Air enters a turning mast through a rotary union on the slew axis. The union's body must turn with the mast, and something has to take it round.

Requirements, from the slew axis and the top of the steel bearing lid that turns with the mast:
- The union's outlet is a round stub, 18 mm across, pointing forward at height 58 mm. It ends 34 mm from the axis.
- The body behind it has a radius of 20 mm.
- The lid is 3 mm steel with a central hole of 44 mm, and may be welded to.
- Seal drag is at most 5 N m, either way.
- The union is screwed down from above after this part is in place, and must come off again for service.
- It mustn't hold the union's body out of line.
- Volume: 200 a year.

The outlet itself is the handiest thing to push on. An upright plate with an open slot takes it round and lets the union come in and out from above, without a fastener.

The plate is 3 mm S235, laser-cut, welded to the lid and coated with it. It stands 27 mm ahead of the axis: 5 mm outside the lid's hole, 7 mm clear of the union's body and 4 mm short of the outlet's end.

The slot is 19 mm wide for the 18 mm outlet, and its round bottom lies 1.5 mm under it. With this play the fork pushes only in the direction of turning and never holds the union out of line.

At about 28 mm from the axis, 5 N m is 175 N, which the union's bearings have to take as well. On a prong some 10 mm wide, with a 10 mm lever, that gives under 40 MPa. The foot is 50 mm wide, for a long weld, and the plate tapers to 36 mm at the top.

The model, in FreeCAD:

```python
"""Union fork. Stands on the bearing lid, and takes the union's body round by its outlet.
Drawn flat: y is the height above the lid, and z points forward, from 27 mm ahead of the slew axis."""

import FreeCAD as App
import Part
from FreeCAD import Vector

SPINDLE_Z = (812, 1265)
HOUSING_Z = (998, 1260)
CAP_T = 3
UNION_NECK = 26
UNION_OUTLET = 55
UNION_OUTLET_D = 18
PLATFORM_T = 25

outlet = SPINDLE_Z[1] + UNION_NECK + UNION_OUTLET - HOUSING_Z[1] - PLATFORM_T - CAP_T
top = outlet + 10
slot_r = (UNION_OUTLET_D + 1) / 2
slot_y = outlet - 1  # centre of the slot's round end

sides = Part.makePolygon([
    Vector(-slot_r, slot_y, 0),
    Vector(-slot_r, top, 0),
    Vector(-18, top, 0),
    Vector(-25, 0, 0),
    Vector(25, 0, 0),
    Vector(18, top, 0),
    Vector(slot_r, top, 0),
    Vector(slot_r, slot_y, 0),
])
slot_end = Part.Arc(
    Vector(slot_r, slot_y, 0),
    Vector(0, slot_y - slot_r, 0),
    Vector(-slot_r, slot_y, 0),
).toShape()
piece = Part.Face(Part.Wire(sides.Edges + [slot_end])).extrude(Vector(0, 0, CAP_T))

result = piece
Part.show(result)
```
